- Fixes a camera to the platform of a small motorised head. It stays in the platform when no camera is on.
- Heights are from the upper face of a 1.2 mm steel strip with a Ø6.75 hole, which takes the clamping force.
- Above the strip: a Ø11 hole in the platform up to 2.0 mm, then a rubber pad whose top is at 3.2 mm. The 1/4-20 UNC thread should stand 4.5 mm above the pad.
- Below: a plastic thumbwheel of Ø42, between −7.8 and −1.2 mm, turns the screw and must never spin on it.
- Hand tightening, up to 0.5 N m, many times over.
- 20,000 a year; damp hands and outdoor air.

The thread is standard, but no standard screw has this head, neck and groove in 14 mm of length. Cold heading forms the blank from C10C wire with almost no waste, the thread is rolled, the groove is turned, and nickel plating keeps off rust.

The head is a hexagon, 9 mm across flats and 3 mm high, buried in the thumbwheel so that the two turn as one. Above it the shank is a full 6.35 mm and guides the screw in the strip's hole.

The thread covers only the top 5 mm, so it starts 0.5 mm below the pad's top. Under it a groove takes an E-clip, 0.3 mm above the strip and inside the platform's hole. The clip keeps the screw captive.

The groove's 4 mm core is the weakest section. 0.5 N m clamps with about 0.5 / (0.2 × 0.00635) = 394 N, or 31 MPa over 12.6 mm², with some 40 MPa of torsion. Mild steel carries that easily.

The part in OpenSCAD (millimetres):

```openscad
// Camera screw. It stands on its head at z = 0, which is 6.3 mm below the strip's upper face.
// PLATFORM_TOP, THUMB_Z and YOKE_TOP (the strip's upper face) are heights from the motorised head's tilt axis.

$fn = 96;

WALL = 2;
LEAD_IN = 0.3;
SLIP = 0.1;
QUARTER_INCH = 6.35;  // 1/4-20 UNC, ISO 1222
QUARTER_PITCH = 1.27;
PLATFORM_TOP = 24.5;
PAD_T = 1.2;
THUMB_Z = 14.7;
THUMB_FLOOR = 1.5;
SCREW_PROUD = 4.5;
SCREW_HEAD_AF = 9;
SCREW_HEAD_H = 3;
SCREW_THREAD_L = 5;
SCREW_NECK_L = 0.8;
CLIP_GROOVE_D = 4;  // DIN 6799 size 4
CLIP_T = 0.7;
CLIP_LIFT = 0.3;
SCREW_BLANK_D = QUARTER_INCH - 0.65 * QUARTER_PITCH;
YOKE_TOP = PLATFORM_TOP - WALL;

SCREW_L = PLATFORM_TOP + PAD_T + SCREW_PROUD - THUMB_Z - THUMB_FLOOR;
CLIP_Z = YOKE_TOP + CLIP_LIFT - THUMB_Z - THUMB_FLOOR;

module hexagon(across_flats) {
    circle(d = across_flats / cos(30), $fn = 6);
}

module shank() {
    rotate_extrude()
        polygon([
            [0, 0],
            [QUARTER_INCH / 2, 0],
            [QUARTER_INCH / 2, CLIP_Z - SCREW_NECK_L],
            [SCREW_BLANK_D / 2, CLIP_Z],
            // clip groove
            [CLIP_GROOVE_D / 2, CLIP_Z],
            [CLIP_GROOVE_D / 2, CLIP_Z + CLIP_T + SLIP],
            [SCREW_BLANK_D / 2, CLIP_Z + CLIP_T + SLIP],
            // thread
            [SCREW_BLANK_D / 2, SCREW_L - SCREW_THREAD_L],
            [QUARTER_INCH / 2, SCREW_L - SCREW_THREAD_L],
            [QUARTER_INCH / 2, SCREW_L - 2 * LEAD_IN],
            [QUARTER_INCH / 2 - 2 * LEAD_IN, SCREW_L],
            [0, SCREW_L]
        ]);
}

module screw() {
    union() {
        linear_extrude(SCREW_HEAD_H) hexagon(SCREW_HEAD_AF);
        shank();
    }
}

screw();
```
